The top end of each conveyor leg, an upright tube 40 mm outside and 36 mm inside, must be closed against hose water at 80 °C and tied to the side plate next to it. The plate's outer face stands 55 mm from the tube's axis, its top edge is 5 mm higher than the tube's end, and it runs at least 40 mm to either side of the axis. A leg carries up to 750 N, of which a second tie 225 mm lower takes half, so 375 N upright remain here, with a level force of 750 x 55 / 225 = 183 N; the yearly need is 120.

One flat piece can close the tube and reach the plate, so there is no separate plug to weld in. It is laser-cut from 5 mm stainless 304 plate, and that thickness fills the step between the tube's end and the plate's top edge, so the two finish level.

Over the tube it ends in a half circle of 20 mm radius, flush with the tube's outside, which leaves no lip on the outer side. Toward the plate it widens from 40 to 80 mm and uses the 80 mm that every leg offers for the weld.

The load bends it over the 35 mm between tube and plate: 375 N x 35 mm = 13,100 N mm. At the tube's face it is 54 mm wide, with a section modulus of 227 mm³, so the stress is 58 N/mm², well below the yield of 304; the level force adds less than 1.

The model, in CadQuery:

```python
"""Leg cap."""

import cadquery as cq

PLATE = 5
LEG_Y = 440
LEG_D = 40
TAB_BASE = 80
SIDE_Y = 385

result = (
    cq.Workplane("XY")
    .moveTo(LEG_D / 2, 0)
    .lineTo(TAB_BASE / 2, LEG_Y - SIDE_Y)
    .lineTo(-TAB_BASE / 2, LEG_Y - SIDE_Y)
    .lineTo(-LEG_D / 2, 0)
    .threePointArc((0, -LEG_D / 2), (LEG_D / 2, 0))
    .close()
    .extrude(PLATE)
)
```
